Three removable things on our loader need a fixed footing, and I want one piece for all of them; 480 a year.

- The radiator hood, about 450 kg, stands on the steel tail deck. Its two upright sides are 12 mm plate, 720 mm long at the foot. Allow 3 g sideways.
- The battery cover, 6 mm plate, stands on the same deck with one upright side 760 mm long.
- A repair prop is stowed upright against a flat tank wall: a channel 1,000 mm long, 150 mm wide inside, with a 10 mm web.

Hood and cover come off from outside, with no access behind them. Their holes will be drilled to suit your part. The tank wall must not be pierced.

With no access behind, the threads must be in the fixed piece. A flat bar welded on edge to the deck, just inside the hood's side, does that. Welded flat to the tank, the same bar carries the prop without a hole in the wall.

I laser-cut it from 20 mm S355, 600 × 80 mm. The length fits inside the hood's 720 mm foot, and the 80 mm height behind the prop's web. 20 mm gives an M12 bolt more than its own diameter of thread.

Three M12 holes sit at mid-height, 250 mm apart. That keeps them 40 mm from the weld along the foot, and the bar has no top or bottom to mix up. At 3 g the hood pushes with 13 kN. If the three bolts of one cleat take it all, each sees about 4.4 kN.

The part in OpenSCAD (millimetres):

```openscad
// Cleat.

$fn = 96;

cleat_l = 600;
cleat_z = 40;
cleat_holes = [[-250, 40], [0, 40], [250, 40]];
cleat_t = 20;
hole_d = 12;
eps = 0.01;

difference() {
    translate([-cleat_l / 2, 0, 0])
        cube([cleat_l, 2 * cleat_z, cleat_t]);
    for (p = cleat_holes)
        translate([p[0], p[1], -eps])
            cylinder(d = hole_d, h = cleat_t + 2 * eps);
}
```
